Each wheel of a tracked pool robot turns on a fixed plastic stub, and this part is the bearing between them. From the stub's shoulder outward, the stub is 31 mm long and tapers from 29.6 to 29.0 mm. Two lugs on the shoulder, opposite each other, are 2.3 mm wide and 1.5 mm high and reach 21 mm from the axis. The acetal wheel's hub is 41 mm outside and lies between 3.0 and 30.6 mm; its bore will be made to suit. An end cap, 44 mm across, closes the stub at 31 mm. The worst radial load is 220 N, at 22 rpm, in pool water with fine sand and no grease. The stub belongs to the chassis and must not wear. The need is 80,000 a year.

Wear has to fall on a cheap part, so the bush is keyed to the stub and the wheel turns on its outside. HDPE slides well on acetal, takes up almost no water and needs no grease.

Between stub and hub surface there is about 5.7 mm of radius. It is shared evenly: the bush's wall is 2.8 mm, and a 35 mm outside leaves the hub about as much. The pressure is 220 / (35 x 27) = 0.23 MPa at 0.04 m/s, which is light duty.

A flange 44 mm across and 2.7 mm thick keeps the wheel off the shoulder, with 0.3 mm of play there. Two slots in it, 3 mm wide and 1.7 mm deep, take the lugs. The bore follows the stub's taper with 0.17 mm of clearance all along. Outside, the barrel narrows slightly toward its end, so a two-plate mould parted at the flange releases it.

CAD program (build123d, mm):

```python
"""Wheel bush."""

import math
from build123d import *

DRAFT = 1.0
FINE_DRAFT = 0.6
WHEEL_X = 153
STUB_D = 29
STUB_X = 150
STUB_END = 181
BUSH_D = 35
BUSH_FLANGE = 44
LUG_W = 2.4


def lean(depth, degrees=DRAFT):
    """How far a drafted face moves over that depth."""
    return abs(depth) * math.tan(math.radians(degrees))


def block(x0, x1, y0, y1, z0, z1):
    return Solid.make_box(abs(x1 - x0), abs(y1 - y0), abs(z1 - z0), Plane((min(x0, x1), min(y0, y1), min(z0, z1))))


def outline(corners, grow=0.0, h=0.0):
    """The lines and arcs through corners (u, v) or (u, v, radius) at height h, set out by grow; each as its two or three points."""
    points = [Vector(*c[:2], h) for c in corners]
    hand = math.copysign(1, sum(a.cross(b).Z for a, b in zip(points, points[1:] + points[:1])))
    ends = []
    for k, c in enumerate(corners):
        a, b = (points[k] - points[k - 1]).normalized(), (points[(k + 1) % len(points)] - points[k]).normalized()
        out = (Vector(a.Y, -a.X) + Vector(b.Y, -b.X)) * (hand / (1 + a.dot(b)))
        at, side = points[k] + out * grow, math.copysign(1, a.cross(b).Z * hand)
        r = max(c[2] + side * grow, 0.2) if len(c) > 2 and c[2] else 0
        run = r * math.sqrt((1 - a.dot(b)) / (1 + a.dot(b)))
        ends.append((at - a * run, at - (out - out.normalized()) * (side * r), at + b * run) if r else (at,))
    return [run for e, following in zip(ends, ends[1:] + ends[:1]) for run in (e, (e[-1], following[0])) if len(run) > 1]


def edge_of(run):
    return Edge.make_three_point_arc(*run) if len(run) > 2 else Edge.make_line(*run)


def face_of(runs):
    return Face(Wire([edge_of(run) for run in runs]))


def turned(profile, at=(0, 0, 0), way=(0, 0, 1)):
    """Solid of revolution from corners (radius, height) about the way."""
    return Plane(origin=at, z_dir=way) * Solid.revolve(Plane.XZ * face_of(outline(profile)), 360, Axis.Z)


length, flange = STUB_END - STUB_X, WHEEL_X - STUB_X - 0.3
with BuildPart() as bush:
    add(turned([(STUB_D / 2 + 1, 0), (BUSH_FLANGE / 2, 0), (BUSH_FLANGE / 2, flange), (BUSH_D / 2 + 0.27, flange),
                (BUSH_D / 2, length - 0.6), (BUSH_D / 2 - 0.5, length),
                (STUB_D / 2 + 0.17, length), (STUB_D / 2 + 0.17 + lean(length - 0.6, FINE_DRAFT), 0.6)]))
    with PolarLocations(0, 2):
        add(block(STUB_D / 2 - 1, BUSH_FLANGE, -LUG_W / 2 - 0.3, LUG_W / 2 + 0.3, -1, 1.7), mode=Mode.SUBTRACT)

result = bush.part
```
